The palm presses here, with up to 50 N, when vegetables are pushed into a food grater. The cap closes the open top of a hollow pusher and must come off by hand for washing: measured from the pusher's shoulder, which is 56 mm square with 6 mm corners, an upstand 51 mm square rises 5.5 mm, and on its front and rear a barb 12 mm wide reaches 26 mm from the centre at 3.2 to 3.5 mm up, with an underside that slopes 35° from the upright. Two recesses in the shoulder's other sides give a fingernail a hold, and 50,000 caps are made a year.

A palm wants a smooth, slightly domed surface, and the snap wants a plastic that bends often without cracking. Polypropylene does both, and it lets the cap strip off its core over the two ledges, so the mould needs no slides.

The outline matches the shoulder, so the hand's force goes straight down the side walls into it and not through the snap. The walls are 1.8 mm thick. The top is 9.5 mm high at front and rear and rises 1.5 mm to its middle, with rounded edges. The sides lean in by 2.5° for draft.

Inside, two ledges 12 mm wide pass under the barbs. They overlap by only 0.3 mm a side, and their faces slope at the same 35° as the barbs. A pull from a fingernail therefore spreads the walls and frees the cap, while normal handling does not.

CAD program (CadQuery, mm):

```python
"""Pusher cap."""

from math import radians, tan
import cadquery as cq

CHUTE_H = 146.5
CHUTE_TOP, CHUTE_FOOT = (54, 54), (47, 41.5)  # the chute that the pusher slides in, at its top and at the slicing drum's axis: along that axis and across it
CAP_H = 9.5
CAP_CROWN = 1.5


def slope(angle):
    return tan(radians(angle))


def chute_section(height, grow, rounding):
    """The chute's outline at a height above the drum's axis; at the top, and 1 mm larger all round, it is that of the pusher's shoulder."""
    along, across = ((a + (b - a) * height / CHUTE_H) / 2 + grow for a, b in zip(CHUTE_FOOT, CHUTE_TOP))
    end = [(along - across * slope(1), -across), (along, 0), (along - across * slope(1), across)]  # front and rear are ridged by 1 degree, for draft in the chute's mould
    outline = end + [(-x, -y) for x, y in end]
    return cq.Sketch().polygon(outline + outline[:1]).vertices(">Y or <Y").fillet(rounding).reset()


half = CHUTE_TOP[0] / 2 + 1
crown = (half ** 2 + CAP_CROWN ** 2) / (2 * CAP_CROWN)


def form(inset):
    barrel = (
        cq.Workplane("XZ", origin=(0, 1.5 * half, CAP_H + CAP_CROWN - crown))
        .circle(crown - inset)
        .extrude(3 * half)
    )
    return (
        cq.Workplane("XY")
        .placeSketch(chute_section(CHUTE_H, 1 - inset, 6 - inset))
        .extrude(CAP_H + CAP_CROWN + 1, taper=2.5)
        .intersect(barrel)
        .faces(">Z")
        .edges()
        .fillet(1.5 if not inset else 0.6)
    )


# ledges under the pusher's barbs
ledge = [(half - 1.3 + x, 2.7 + z) for x, z in [(0, 1 / slope(35)), (-1, 0), (-1, -0.4), (0, -2.5)]]
ledges = (
    cq.Workplane("XZ", origin=(0, 6, 0))
    .polyline(ledge)
    .close()
    .polyline([(-x, z) for x, z in ledge])
    .close()
    .extrude(12)
)

hollow = form(1.8).cut(ledges)
result = form(0).cut(hollow)
```
